Heights here are from the motor's mounting face. The shaft carries a rotor and its propeller at up to 30,000 rpm, with 0.21 N m of torque and 18 N of upward pull.

It slides in two ball bearings of 4 mm bore, at 2.8 to 6.8 and 11.5 to 15.5 mm; their inner rings are 5.6 mm outside. An aluminium rotor hub, 5.00 mm bore and 11.6 mm outside, is fixed on it from 16.7 to 19.5 mm. The propeller's hub follows, 7 mm high with a 5.00 mm bore that centres on the shaft over its lowest 3.2 mm, but for a 0.4 mm chamfer at its mouth. Above it comes an M5 lock nut, 6 mm high, with its nylon ring at the top. Below the lower bearing, an M2.5 screw and a 5 mm washer keep the shaft in, with 0.2 mm of end float.

The motor is open to dust and damp grass. We make 8,000 a year.

Running fits in the open need a hard surface that resists rust: stainless steel 420, turned, hardened, then ground on the journal and the press seat.

From below, the journal is 3.99 mm, so it slides in the bearings. It ends at 2.6 mm, which gives the 0.2 mm of float: the washer seats on the shaft, and the screw cannot squeeze the bearings. A collar meets the upper bearing at 5 mm diameter, so it touches only the inner ring, then widens to 5.6 mm to stop the hub. A relief 0.1 mm deep under it clears the ring's corner.

The hub's seat is 5.03 mm. That press gives about 200 MPa, so it holds 0.12 × 200 × π × 5 × 2.8 × 2.5 = 2.6 N m, against 0.21. Above it the shank is 4.98 mm, to centre the propeller. Only the top 8.5 mm is threaded, so the centring length stays plain. A 2 mm hole runs 8 mm down from the top.

The nut sets the shaft's length. Its top comes at 19.5 + 7 + 6 = 32.5 mm. The last 0.5 mm of the shaft is chamfered, so if it ended level with the nut, full thread would stop 0.5 mm short of the nut's top, and the nylon would not grip fully. The shaft therefore ends at 34 mm: full thread reaches 33.5 mm, and 1 mm of it, more than a full turn at 0.8 mm pitch, stands out above the nylon.

CAD program (FreeCAD, mm):

```python
"""Motor shaft."""

import FreeCAD as App
import Part
from FreeCAD import Vector

TUBE_H = 15.5
BEARING_BORE = 4
BEARING_LOW = 2.8
JOURNAL_D = BEARING_BORE - 0.01
END_FLOAT = 0.2
ABUTMENT_D, ABUTMENT_H, RELIEF = 5, 0.4, (0.8, 0.1)  # collar and washer touch the inner rings only; the relief clears the ring's corner
SHAFT_END = BEARING_LOW - END_FLOAT  # the retaining screw seats on the shaft, and can't crush the bearings
SEAT_Z = 19.5
HUB_Z = 16.7
SHAFT_D = 5
SHAFT_TOP = 34  # a full turn of thread stands out above the lock nut
SHAFT_COLLAR_D = 5.6
SHAFT_PRESS = 0.03
SHAFT_HOLLOW = (2, 8)
SHAFT_TAP = 5.5
PROP_PLAY = 0.02  # off the shaft, which centres the propeller


def section(points):
    """The half section (r, z) of a round piece."""
    corners = [Vector(r, 0, z) for r, z in points]
    return Part.Face(Part.makePolygon(corners + corners[:1]))


def shaft_profile():
    """(r, z) from the lower end: journal, collar, press seat for the rotor hub, propeller seat and thread."""
    journal, collar, seat, stud = JOURNAL_D / 2, SHAFT_COLLAR_D / 2, (SHAFT_D + SHAFT_PRESS) / 2, (SHAFT_D - PROP_PLAY) / 2
    return [(journal - 0.2, SHAFT_END), (journal, SHAFT_END + 0.4), (journal, TUBE_H), (ABUTMENT_D / 2, TUBE_H), (collar, TUBE_H + ABUTMENT_H),
            (collar, HUB_Z), (seat, HUB_Z), (seat, SEAT_Z), (stud, SEAT_Z + 0.3), (stud, SHAFT_TOP - 0.5), (stud - 0.5, SHAFT_TOP)]


def make_ring(bore, outside, height):
    return Part.makeCylinder(outside / 2, height).cut(Part.makeCylinder(bore / 2, height))


shaft = section([(0, SHAFT_END), *shaft_profile(), (0, SHAFT_TOP)]).revolve(Vector(0, 0, 0), Vector(0, 0, 1), 360)
relief = make_ring(JOURNAL_D - 2 * RELIEF[1], ABUTMENT_D, RELIEF[0])
shaft = shaft.cut(relief.translated(Vector(0, 0, TUBE_H - RELIEF[0])))
shaft = shaft.cut(Part.makeCylinder(SHAFT_HOLLOW[0] / 2, SHAFT_HOLLOW[1], Vector(0, 0, SHAFT_TOP - SHAFT_HOLLOW[1])))
shaft = shaft.cut(Part.makeCylinder(2.5 / 2, SHAFT_TAP, Vector(0, 0, SHAFT_END)))
shaft = shaft.cut(Part.makeCylinder(2.05 / 2, SHAFT_TAP + 1.5, Vector(0, 0, SHAFT_END)))

result = shaft.removeSplitter()
Part.show(result)
```
